Each driven wheel of a 10.2 kg robotic mower needs a tread that grips damp grass on a 30 % slope and runs quietly over paving. The wheel is moulded in glass-filled polypropylene. Its rim is 39 mm wide, 183 mm across in the middle and 0.6 mm less at the edges. The axle stands 100 mm above ground. The drive can put 4.5 N m into the wheel, which turns at 35 rpm in both directions, through mud, clippings and summer heat. The mower has two such wheels, so 60,000 treads are needed a year.

The axle height fixes the outside at 200 mm. Between that and the rim lie 8.5 mm: a closed band of 4 mm and lugs of 4.5 mm that reach into the turf.

A rubber ring would have to be stretched on and glued. TPE of a grade that bonds to polypropylene can be injected straight round the rim as a second shot. The drive's 4.5 N m is 45 N at the tread, over some 22,000 mm² of bonded rim, so the bond is hardly loaded.

There are 24 lugs in each of two rows, set half a pitch apart. Along the ground one lug follows another after 13 mm, with 5.6 mm free between their tops; rows in line would leave 19 mm and rumble on paving. Each lug is 7.5 mm wide at the top and about 12.5 at its foot, so it doesn't fold under load and mud falls out. Lugs are symmetrical, since the wheel drives both ways.

The model, in CadQuery:

```python
"""Tyre."""

import cadquery as cq

SIDES = (-1, 1)  # left, right
WHEEL_R, TREAD, LUG_H, LUGS, RIM_R = 100, 40, 4.5, 24, 91.5
LUG_TOP = 7.5
LUG_FOOT = 12.5

half, root = TREAD / 2, WHEEL_R - LUG_H


def lug(side):
    def section(z, less):
        return cq.Wire.makePolygon(
            [
                cq.Vector(root - 1.5, -LUG_FOOT / 2 - 0.7 + less, z),
                cq.Vector(WHEEL_R - less, -LUG_TOP / 2 + less, z),
                cq.Vector(WHEEL_R - less, LUG_TOP / 2 - less, z),
                cq.Vector(root - 1.5, LUG_FOOT / 2 + 0.7 - less, z),
            ],
            close=True,
        )

    end = cq.Wire.makePolygon(
        [
            cq.Vector(root - 1.5, -LUG_FOOT / 2 - 0.3, side * half),
            cq.Vector(root + 1, -LUG_FOOT / 2 + 1, side * half),
            cq.Vector(root + 1, LUG_FOOT / 2 - 1, side * half),
            cq.Vector(root - 1.5, LUG_FOOT / 2 + 0.3, side * half),
        ],
        close=True,
    )
    return cq.Solid.makeLoft([section(0, 0), section(side * (half - 1.5), 0.3), end], True)


tyre = (
    cq.Workplane("XZ")
    .polyline(
        [
            (RIM_R, 0),
            (RIM_R - 0.3, -half + 0.5),
            (RIM_R - 0.3, -half),
            (root - 0.35, -half),
            (root, 0),
            (root - 0.35, half),
            (RIM_R - 0.3, half),
            (RIM_R - 0.3, half - 0.5),
        ]
    )
    .close()
    .revolve(360, (0, 0, 0), (0, 1, 0))
)
lugs = [
    lug(side).moved(cq.Location(cq.Vector(0, 0, 0), cq.Vector(0, 0, 1), 360 / LUGS * (k + (side > 0) / 2)))
    for k in range(LUGS)
    for side in SIDES
]
tyre = tyre.union(cq.Workplane("XY").newObject(lugs))

result = tyre
```
